Wires pass from a motor's connector into its wall through this liner, which also holds a small plug socket. Heights are from the underside of the metal plate that carries it.

- Plate: 7 mm thick, hole 16 mm. The part must stay in by itself.
- Above the plate: a connector elbow, bore 16 mm.
- Below: the motor wall, hole 16 mm, about 3.8 mm thick.
- O-ring, 17 x 1.5 mm, in a pocket 21 mm wide and 1.2 deep in the plate's underside; its inner edge needs backing.
- Plug socket: body 9.4 mm square, pushed up from below, shoulder at -5.5; its ears snap over a 1.2 mm panel.
- Wires: up to four of 2.4 mm, which must not touch a metal edge.
- Warm: the motor's body may reach 130 °C.
- 4,000 a year.

Snapping, pressing and insulating in one small part point to a moulding, and glass-filled PA6 stands the heat. Its press fit slackens with time at 130 °C, but in the motor the flange, wider than the 16 mm holes above and below it, is caught between plate and wall.

The tube runs from -5.5 to 9 mm, so it covers the edges of the motor wall, the plate and the elbow. Outside it is 15.7 mm, loose in all three holes. Only a short band, from 1 to 3.5 mm up, is 16.08 mm and presses into the plate. That keeps the fitting force low and leaves the rest free to enter.

A flange 17 mm across and 1 mm thick lies in the plate's pocket and backs the O-ring. The 1.2 mm floor has a 9.5 mm square window for the socket's body and ears. The bore is 13.6 mm, which leaves a wall of about 1 mm; its outside is slightly drafted both ways from the flange.

CAD program (OpenSCAD, mm):

```openscad
// Lead bush. Keeps the leads off the metal's edges and carries a header in its floor. It is pressed into the plate, and its flange backs the O-ring.

$fn = 96;
eps = 0.01;

BUSH_BORE = 13.6;
BUSH_D = 15.7;
BUSH_UP = 9;
BUSH_DOWN = 5.5;
BUSH_FLANGE_T = 1;
BUSH_DRAFT = 0.1;
BUSH_PRESS_D = 16.08;
BUSH_PRESS_TOP = 3.5;
BUSH_FLOOR_T = 1.2;
BUSH_WINDOW = 9.5;
BUSH_WINDOW_R = 1;
BUSH_FLOOR_R = 0.5;
SOCKET_RING_D = 17;

bore = BUSH_BORE / 2;
wall = BUSH_D / 2;
flange = SOCKET_RING_D / 2;
press = BUSH_PRESS_D / 2;
floor_z = BUSH_FLOOR_T - BUSH_DOWN;

// The bore leans outwards, and its fillet meets the floor at radius flat.
lean = atan2(2 * BUSH_DRAFT, BUSH_UP - floor_z);
flat = bore - BUSH_DRAFT - BUSH_FLOOR_R * tan((90 - lean) / 2);
steps = 24;

module body() {
    // (radius, z)
    rotate_extrude()
        polygon(concat(
            [
                [0, -BUSH_DOWN],
                [wall - BUSH_DRAFT, -BUSH_DOWN],
                [wall, 0],
                [flange, 0],
                [flange, BUSH_FLANGE_T],
                [press, BUSH_FLANGE_T],
                [press, BUSH_PRESS_TOP],
                [wall, BUSH_PRESS_TOP + 1],
                [wall - BUSH_DRAFT, BUSH_UP],
                [bore + BUSH_DRAFT, BUSH_UP]
            ],
            [
                for (i = [0 : steps - 1])
                    let (a = -lean - (90 - lean) * i / steps)
                        [flat + BUSH_FLOOR_R * cos(a), floor_z + BUSH_FLOOR_R * (1 + sin(a))]
            ],
            [[flat, floor_z], [0, floor_z]]
        ));
}

// The window's corners run under the bore's fillet, so there the cut stops at the floor.
module window() {
    intersection() {
        translate([0, 0, -BUSH_DOWN - 1])
            linear_extrude(BUSH_FLOOR_T + 2)
                offset(r = BUSH_WINDOW_R)
                    square(BUSH_WINDOW - 2 * BUSH_WINDOW_R, center = true);
        rotate_extrude()
            polygon([
                [0, -BUSH_DOWN - eps],
                [flange, -BUSH_DOWN - eps],
                [flange, floor_z],
                [flat + eps, floor_z],
                [flat + eps, floor_z + eps],
                [0, floor_z + eps]
            ]);
    }
}

difference() {
    body();
    window();
}
```
